Each air cylinder has two of these rods side by side, so 2,400 are needed a year. A rod joins an aluminium piston to a steel tool plate. In the piston it finds a seat 19.02 mm wide and 5 mm deep, then a blind 1/2-20 thread with room for a 22.2 mm stud. From that seat's floor to the tool plate's front face, where the rod must end flush, is 202.0 mm. The plate pinches it in a plain 19.02 mm bore. Between them it slides at 500 mm/s through a cast-iron guide bored 19.07 mm and a rubber seal, which is fitted over the free end. Per rod, the hardest landings pull or push with an estimated 7.4 kN, and 6 kg hangs 152 mm beyond the guide. It must be screwed home without gripping its running surface. The range is -23 to 74 °C.

Seal and guide want a hard, smooth surface, and the thread wants strength. I turn the rod from tempered 42CrMo4 bar, grind it to 18.99 mm and hard chrome it 0.012 mm a side. The finished 19.01 mm leaves 0.056 mm of play in the guide and 0.006 mm in the seat, which centres it.

A flat shoulder takes the push. The 1/2-20 stud takes the pull over one and a half diameters of thread. Its weakest section is the 10.9 mm thread relief, where 7.4 kN gives 79 MPa. The hanging load bends the full rod to 59 N × 152 mm / 675 mm³ = 13 MPa.

The front end has a 1/4 in hexagon socket, 7 mm deep, so a key screws the rod home and nothing grips the chrome. Outside it the end tapers by 0.7 mm over 1.9 mm, which lets the seal slide on without being cut. The stud's tip has a centre hole.

The model, in CadQuery:

```python
"""Large piston rod."""

from math import cos, radians, tan
import cadquery as cq

IN = 25.4
EDGE = 0.3  # broken edges and hole mouths
PILOT_ANGLE, SEAL_ANGLE = 30, 20  # to the axis: lead-ins for metal, and those that a seal passes
DRILL_POINT = 118
SPIGOT = 5.2
SEAL_LEAD_IN = 0.7  # radial, on each bore and rod that a seal enters, and wider than the free seal
BUMPER_T, BUMPER_TRAVEL = 5.0, 1.4  # their sheet, and how far they can give before the piston meets a spigot
BUSH_NIP = 0.04  # the flange stands so far above the head: the screws spring the retaining plate over it, and clamp it
ROD_UNDER = 0.06
ROD_SEAT, ROD_RELIEF_W = 5.0, 2.65  # the pilot in the piston, and the stud's thread relief
CENTRE_D = 3.5  # 60 degree centre hole in the stud
SOCKET_AF = IN / 4  # for a 1/4 in hexagon key
SOCKET_DEPTH, SOCKET_PILOT_D, SOCKET_PILOT_DEPTH = 7.0, 6.5, 9.0

stroke = 4 * IN
head_t, head_port = 1.75 * IN, 19 / 16 * IN
stud_d, stud_pitch, stud_l = IN / 2, IN / 20, 7 / 8 * IN  # 1/2-20
rod_d = 0.75 * IN
plate_t, plate_at = 1.25 * IN, 1.125 * IN

PISTON_STOP = SPIGOT + BUMPER_TRAVEL  # from either end of the tube to the piston, when its bumper touches
hub_l = PISTON_STOP + head_t + BUSH_NIP - head_port - BUMPER_T  # so that its bumper meets the bushing's tail
relief_d = stud_d - 1.4 * stud_pitch
rod_l = plate_at + plate_t + head_t + PISTON_STOP + stroke - hub_l + ROD_SEAT  # shoulder to tool face


def lead(radial, angle=PILOT_ANGLE):
    """Length of a lead-in."""
    return radial / tan(radians(angle))


def point(d):
    """Length of a drill's point."""
    return d / 2 / tan(radians(DRILL_POINT / 2))


r, stud, relief, start = (rod_d - ROD_UNDER) / 2, stud_d / 2, relief_d / 2, 0.7 * stud_pitch

# half section, with the centre hole and the socket's drilled pilot
rod = (
    cq.Workplane("XZ")
    .polyline([
        (0, lead(CENTRE_D / 2) - stud_l),
        (CENTRE_D / 2, -stud_l),
        (stud - start, -stud_l),
        (stud, start - stud_l),
        (stud, -ROD_RELIEF_W),
        (relief, -ROD_RELIEF_W),
        (relief, 0),
        (r - EDGE, 0),
        (r, EDGE),
        (r, rod_l - lead(SEAL_LEAD_IN, SEAL_ANGLE)),
        (r - SEAL_LEAD_IN, rod_l),
        (SOCKET_PILOT_D / 2, rod_l),
        (SOCKET_PILOT_D / 2, rod_l - SOCKET_PILOT_DEPTH),
        (0, rod_l - SOCKET_PILOT_DEPTH - point(SOCKET_PILOT_D)),
    ])
    .close()
    .revolve(360, (0, 0), (0, 1))
)

socket = (
    cq.Workplane("XY", origin=(0, 0, rod_l))
    .polygon(6, SOCKET_AF / cos(radians(30)))
    .extrude(-SOCKET_DEPTH)
)

result = rod.cut(socket)
```
